- Cross bar of a cart's load platform: crates stand on it and straps go round it.
- Ends: held between two side rims whose inner faces are 556 mm apart. Each rim has a ledge reaching 18 mm inward from that face, with a 2 mm inside bend radius. The bar lies on the ledges.
- The rim stands 48 mm above the ledge; at least 25 mm of it should remain as a lip round the cargo.
- Worst load: 500 N at mid-length. Rubber pads nearer the middle may help but aren't to be counted on.
- The cart must stay light enough for two people to lift.
- Rain, grit, scraping crates. 3,000 a year.

I treat the bar as resting only on its ends: 500 N x 552 mm / 4 = 69 N m. Square tube 20 x 20 x 1.2 has a section modulus of about 507 mm³, so it sees 136 MPa against the 235 MPa yield of S235. It weighs about 0.38 kg.

A 20 mm height leaves 28 mm of rim as a lip. The tube's rounded corners are kind to straps.

The length is 552 mm, 2 mm short of the rim at each end. The bar then clears the inside radius of the ledge's bend, lies flat and still has 16 mm of ledge under it for the weld. Both ends are square saw cuts, and there are no holes, so sawing is the only operation before welding.

CAD program (CadQuery, mm):

```python
"""Slat."""

import cadquery as cq

TRAY_W = 560
TRAY_T = 2
SLAT = 20
SLAT_TUBE = (SLAT, SLAT, 1.2, 2)  # wide, high, wall, corner
SLAT_L = TRAY_W - 4 * TRAY_T


def tube(w, h, wall, r, length):
    """Rectangular tube along z."""
    outer = cq.Workplane("XY").rect(w, h).extrude(length).edges("|Z").fillet(r)
    bore = (
        cq.Workplane("XY")
        .rect(w - 2 * wall, h - 2 * wall)
        .extrude(length)
        .edges("|Z")
        .fillet(r - wall)
    )
    return outer.cut(bore)


result = tube(*SLAT_TUBE, SLAT_L)
```
